Behind a humanoid's left shoulder, a purple accent piece fills a window in the white shoulder cover; 40 are needed a year. Measure from the shoulder's centre with x pointing backwards, y towards the chest and z up: the cover's surface lies at x = 61, 68, 67 and 59 for z = -36, -10, 20 and 39, its wall is 2.4 mm thick, but 4.2 mm below z = 16 on the side away from the chest (y below -4), and it ends at y = 30 on the chest side. The window takes everything behind a line through x = 48, z = 40, then x = 45, z = 0 and x = 50, z = -39, with 0.05 mm added all round, and two screws that must stay in reach enter the cover below it at z = -47.5.

This is trim, so the bond and the look decide it. It follows the window's line, and the 0.05 mm around it is left for adhesive. A separate piece can be painted purple on its own, which gives a sharper edge than masking the white cover.

Its outer face stands 3 mm proud of the cover. That makes the step between colours deliberate; a flush joint would show every small error in height. Its inner face is flush with that of the cover's 2.4 mm wall, so the fin's wall is 5.4 mm and the bond is 2.4 mm deep. Where the cover is 4.2 mm thick, its inner face lies 1.8 mm deeper than the fin's.

The lower edge at z = -39 stays clear of the two screws, so the shoulder cover comes off with the fin in place. The fin has no fixings of its own. It's printed in resin, which needs no mould for the wrapped shape.

The model, in FreeCAD:

```python
"""Left shoulder fin."""

import math

import FreeCAD as App
import Part
from FreeCAD import Vector

FAR = 400
WALL = 2.4
SHOULDER_ROWS = ((-92, -46, 46, 47, 2.2, 2.2, 0), (-60, -51, 51, 50, 2.3, 2.3, 0), (-36, -61, 61, 53, 2.5, 2.5, 0), (-10, -68, 68, 55, 2.6, 2.6, 0), (20, -67, 67, 52, 2.6, 2.6, 0), (39, -59, 59, 42, 2.6, 2.6, 0),
                 (51, -42, 42, 27, 2.4, 2.4, 0), (56, -16, 16, 8, 2, 2, 0))
SHOULDER_FIN = ((48, 40), (45, 0), (50, -39), (90, -39), (90, 40))
X = Vector(1, 0, 0)


def spline(points, start, end):
    """A cubic spline through the points, one unit of parameter apart, with the given end derivatives."""
    last = len(points) - 1
    sums = [points[0] * 3 + start, *(p * 6 for p in points[1:-1]), points[-1] * 3 - end]
    weights = [2, *[4] * (last - 1), 2]
    for i in range(1, last + 1):
        sums[i] = sums[i] - sums[i - 1] * (1 / weights[i - 1])
        weights[i] -= 1 / weights[i - 1]
    solved = [sums[last] * (1 / weights[last])]  # from the last point back to the first
    for i in range(last - 1, -1, -1):
        solved.append((sums[i] - solved[-1]) * (1 / weights[i]))
    poles = [points[0], points[0] + start * (1 / 3), *solved[-2:0:-1], points[-1] - end * (1 / 3), points[-1]]
    curve = Part.BSplineCurve()
    curve.buildFromPolesMultsKnots(poles, [4, *[1] * (last - 1), 4], [float(k) for k in range(last + 1)], False, 3)
    return curve.toShape()


def section(z, back, front, half, full_front, full_back, mid):
    """The outline across a link: two superellipses that meet on the widest line."""
    edges, fine_steps, spans = [], 200, 10
    for reach, power in ((front - mid, full_front), (back - mid, full_back)):
        turns = [k * math.pi / fine_steps for k in range(fine_steps + 1)]
        fine = [(mid + reach * round(math.sin(t), 12) ** (2 / power), half * math.copysign(abs(math.cos(t)) ** (2 / power), math.cos(t))) for t in turns]
        run = [0]
        for a, b in zip(fine, fine[1:]):
            run.append(run[-1] + math.dist(a, b))
        between = []
        for k in range(1, spans):
            s = run[-1] * k / spans
            i = sum(r <= s for r in run) - 1
            between.append([p + (q - p) * (s - run[i]) / (run[i + 1] - run[i]) for p, q in zip(fine[i], fine[i + 1])])
        way = X * math.copysign(run[-1] / spans, reach)
        edges.append(spline([Vector(*p, z) for p in (fine[0], *between, fine[-1])], way, way * -1))
    return Part.Wire(edges)


def even(rows):
    """Rows at even steps, on curves that pass through the given ones and never overshoot them."""
    steps = [math.hypot(b[0] - a[0], max(abs(v - u) for u, v in zip(a[1:4], b[1:4]))) for a, b in zip(rows, rows[1:])]
    rates = [[(v - u) / h for u, v in zip(a, b)] for a, b, h in zip(rows, rows[1:], steps)]
    slopes = [rates[0], *([2 * p * q / (p + q) if p * q > 0 else 0 for p, q in zip(a, b)] for a, b in zip(rates, rates[1:])), rates[-1]]
    out, count = [], round(2.2 * len(rows))
    for i in range(count):
        s, k = i * sum(steps) / (count - 1), 0
        while k < len(steps) - 1 and s > steps[k]:
            s, k = s - steps[k], k + 1
        t, h = s / steps[k], steps[k]
        out.append([(1 + 2 * t) * (1 - t) ** 2 * a + t * (1 - t) ** 2 * h * p + t * t * (3 - 2 * t) * b + t * t * (t - 1) * h * q
                    for a, b, p, q in zip(rows[k], rows[k + 1], slopes[k], slopes[k + 1])])
    return out


def sunk_rows(rows, depth):
    """The rows of the surface that lies depth under the skin (above it, if negative)."""
    rows, out = even(rows), []
    for k, row in enumerate(rows):
        a, b = rows[max(k - 1, 0)], rows[min(k + 1, len(rows) - 1)]
        flares = [way * (b[i] - a[i]) / (b[0] - a[0]) for i, way in ((1, -1), (2, 1), (3, 1))]
        least = min(flares, key=abs) if min(flares) * max(flares) > 0 else 0
        rise = depth * ({0: 1, len(rows) - 1: -1}.get(k) or least / math.hypot(1, least))
        back, front, side = (depth * math.hypot(1, flare) - flare * rise for flare in flares)
        out.append((row[0] + rise, row[1] + back, row[2] - front, row[3] - side, *row[4:]))
    return [out[0], *(row for row in out[1:-1] if out[0][0] + 0.3 < row[0] < out[-1][0] - 0.3), out[-1]]


def body(rows, depth=0.0):
    """A smooth solid through the rows."""
    return Part.makeLoft([section(*row) for row in sunk_rows(rows, depth)], True, False, False, 8)


def skin(rows, proud=0.0):
    """The wall of a cover. Trim stands proud of it."""
    return body(rows, -proud).cut(body(rows, WALL))


SHOULDER_OPEN_Y = -30  # the right fin's end on the chest side; mirrored, the left one's is y = 30


def make_right_shoulder_fin():
    corners = [Vector(x, SHOULDER_OPEN_Y, z) for x, z in SHOULDER_FIN]
    outline = Part.Face(Part.makePolygon([*corners, corners[0]]))
    slab = outline.extrude(Vector(0, FAR - SHOULDER_OPEN_Y, 0))
    return skin(SHOULDER_ROWS, proud=3).common(slab)


part = make_right_shoulder_fin()

result = part.mirror(Vector(0, 0, 0), Vector(0, 1, 0))
Part.show(result)
```
